- Carries two 260 W servo motors that drive belts inside a robot's elbow, and leads their heat into the casting.
- Datum: the driven shafts' axis; x left, y up.
- Motor centres: (2.3, 64.7) and (62.8, 15.7). Flanges 60 mm square, pilot 50, four M4 screws on a 70 mm circle at 45 degrees. Each motor's slots give 1.5 mm either way to tighten its belt, but the second motor's flange meets the first's after about 0.5 mm inward. Each pulley passes the mounting.
- Three posts, 20 mm across, at (10, -41), (101, 12) and (48, 58), each with an M5 screw.
- A pulley hub of 26 mm turns on the datum axis, level with the mounting.
- The pulleys' teeth begin 10 mm behind the motor flanges.
- Another motor, with its corners cut back by 10 mm, fills x 32.5 to 92.5 below y = -15.9. Its socket box fills x 20.5 to 32.5 and y -60.9 to -30.9 on the motors' side, right up to the plane that their flanges are mounted on. This motor is fitted after the plate, from the motors' side.
- Belt pull about 105 N a motor at peak, plus tension. 400 a year.

Heat settles the material: 6061-T6 conducts well and takes threads. A flat plate can be laser-cut in one go with its outline and larger openings. The eight M4 holes are drilled and tapped, since their 3.3 mm cores are too narrow for a clean laser cut through 8 mm.

It is 8 mm thick. That gives the M4 screws two diameters of thread, so nothing has to be held from behind, and leaves 2 mm to the pulleys.

The motors' pilot holes are 54 mm, 2 mm clear all round, so the motors can slide and their pulleys can pass. Since the pilots no longer locate them, the clamped screws do. The middle hole of 34 mm clears the turning hub by 4 mm.

The outline runs round two of the posts at their own radius, and the third lies well inside it, so nearly all of each post's end touches the plate and carries heat. At the lower edge it steps up round the neighbouring motor with a hollow corner and keeps nearly 2 mm from its upper side. Beside the post at (10, -41), a notch for that motor's socket box cuts the edge back to x = 19, up to y = -29. Without it the plate would lie over the box by up to 4.5 mm with no gap between them, and a slightly thick plate would keep the motor off its seat. The notch leaves 1.5 mm beside the box and nearly 2 mm above it, and costs the post about 2% of its contact. The M5 screws have 6 mm holes, which take up the posts' position errors.

CAD program (OpenSCAD, mm):

```openscad
// Motor plate.

$fn = 96;

WRIST_MOTOR_PILOT = 50;
WRIST_MOTOR_CIRCLE = 70;
WRIST_MOTOR_SCREW = 4;

BELT_CENTRES = 64.7;
WRIST_MOTOR_ANGLES = [88, 14];
MOTOR_PLATE = 8;
BELT_TAKE_UP = 3;
PILLAR_D = 20;  // they lead the wrist motors' heat into the casting
PILLAR_SCREW = 5;
MOTOR_PLATE_POSTS = [[10, -41], [101, 12], [48, 58]];

// Outlines are lists of circles [x, y, r]; a negative r makes a hollow corner.
MOTOR_PLATE_OUTLINE = [
    [-22, -10, 6],
    [MOTOR_PLATE_POSTS[0][0], MOTOR_PLATE_POSTS[0][1], PILLAR_D / 2],
    [36, -20, -6],
    [88, -8, 6],
    [MOTOR_PLATE_POSTS[1][0], MOTOR_PLATE_POSTS[1][1], PILLAR_D / 2],
    [88, 42, 6],
    [27, 89, 5],
    [-23, 89, 5]
];
SOCKET_NOTCH = [[21, -61, 2], [32, -61, 2], [32, -31, 2], [21, -31, 2]];  // room for the neighbouring motor's socket box

AXIS = [[0, 0]];
WRIST_MOTORS = [for (angle = WRIST_MOTOR_ANGLES) polar(BELT_CENTRES, angle)];

function polar(radius, angle, centre = [0, 0]) =
    [centre[0] + radius * cos(angle), centre[1] + radius * sin(angle)];

function circle_of(count, diameter, start = 0, centre = [0, 0]) =
    [for (k = [0 : count - 1]) polar(diameter / 2, start + 360 * k / count, centre)];

function full_turn(angle) = (angle % 360 + 360) % 360;

// Direction from a circle's centre to where the band leaves it for the next circle.
function normal_angle(a, b) =
    atan2(b[1] - a[1], b[0] - a[0])
    - acos((a[2] - b[2]) / norm([b[0] - a[0], b[1] - a[1]]));

// The face inside a band that is drawn tight round the circles.
module outline(circles) {
    n = len(circles);
    normals = [for (k = [0 : n - 1]) normal_angle(circles[k], circles[(k + 1) % n])];
    polygon([
        for (k = [0 : n - 1])
            let (
                a = circles[k],
                start = normals[(k + n - 1) % n],
                end = normals[k],
                sweep = a[2] > 0 ? full_turn(end - start) : -full_turn(start - end),
                steps = max(1, ceil(abs(sweep) * $fn / 360))
            )
            for (i = [0 : steps]) polar(a[2], start + sweep * i / steps, a)
    ]);
}

module bore(points, d) {
    for (p = points)
        translate(p) circle(d = d);
}

linear_extrude(MOTOR_PLATE)
    difference() {
        outline(MOTOR_PLATE_OUTLINE);
        outline(SOCKET_NOTCH);
        bore(AXIS, 34);
        bore(WRIST_MOTORS, WRIST_MOTOR_PILOT + BELT_TAKE_UP + 1);
        for (at = WRIST_MOTORS)
            bore(circle_of(4, WRIST_MOTOR_CIRCLE, 45, at), WRIST_MOTOR_SCREW);
        bore(MOTOR_PLATE_POSTS, PILLAR_SCREW + 1);
    }
```
